Up to 11 kg of glassware stands on this surface in a heated laboratory shaker, which carries it round a 19.05 mm circle at up to 400 rpm. It is held at its centre, on a carrier with four M6 threads at (±25.4, ±25.4) mm and a thin cover between, and must keep 10 mm of air all round its orbit between side rails 501 mm apart, with 529 mm free from front to back. At least twelve 250 ml flasks must fit, or larger vessels where the user wants them: a flask's holder is 97 mm across and held by one M5 countersunk screw, which reaches 7.5 mm below the surface and whose head is still 6.2 mm wide at the surface; culture, 70% ethanol and 80 °C are normal, and the yearly number is 400.

The plate is swirled with its load, so it is aluminium 6061-T6: 457² × 8 × 2.7e-6 = 4.5 kg, where steel of that thickness would weigh 13 kg. It is laser-cut, drilled, tapped and anodised.

At 457 mm square it leaves (501 − 457 − 19) / 2 = 12.5 mm to the rails.

M5 threads cover it in two staggered grids of 50.8 mm pitch, so vessels of many sizes find a place. Every second hole gives 101.6 mm, enough for the 97 mm holders in four rows of four.

The 8 mm thickness keeps the screws 0.5 mm short of the cover below. Each thread starts in a 14 mm dimple, 1.6 mm deep, because the screw's head is wider than the thread where it enters the plate. With a small chamfer below, about 5.7 mm of thread remains, more than one diameter.

The four central holes are countersunk for M6, so their screws lie flush under the glassware.

The part in CadQuery (millimetres):

```python
"""Platform."""

import cadquery as cq

SIDES = (-1, 1)
M6_SUNK = 13.44
PLATFORM, PLATFORM_T, GRID, GRID_COUNT = 457, 8, 50.8, 9
DIMPLE, DIMPLE_ANGLE, DEBURR = 14, 140, 6.4
CENTRE_HOLES = [(s * GRID / 2, u * GRID / 2) for s in SIDES for u in SIDES]
CLAMP_HOLES = [p for n in (GRID_COUNT, GRID_COUNT - 1) for i in range(n) for j in range(n)
               if (p := ((i - (n - 1) / 2) * GRID, (j - (n - 1) / 2) * GRID)) not in CENTRE_HOLES]


def slab(length, width, t, r=1):
    return (
        cq.Workplane("XY")
        .box(length, width, t, centered=(True, True, False))
        .edges("|Z")
        .fillet(r)
    )


def platform_blank():
    return slab(PLATFORM, PLATFORM, PLATFORM_T, 6)


def make_platform():
    return (
        platform_blank()
        .faces(">Z").workplane(origin=(0, 0, 0))
        .pushPoints(CLAMP_HOLES)
        .cskHole(5, DIMPLE, DIMPLE_ANGLE, PLATFORM_T)
        .faces("<Z").workplane(origin=(0, 0, 0))
        .pushPoints(CLAMP_HOLES)
        .cskHole(5, DEBURR, 90, 2)
        .faces(">Z").workplane(origin=(0, 0, 0))
        .pushPoints(CENTRE_HOLES)
        .cskHole(6.6, M6_SUNK, 90, PLATFORM_T)
    )


result = make_platform()
```
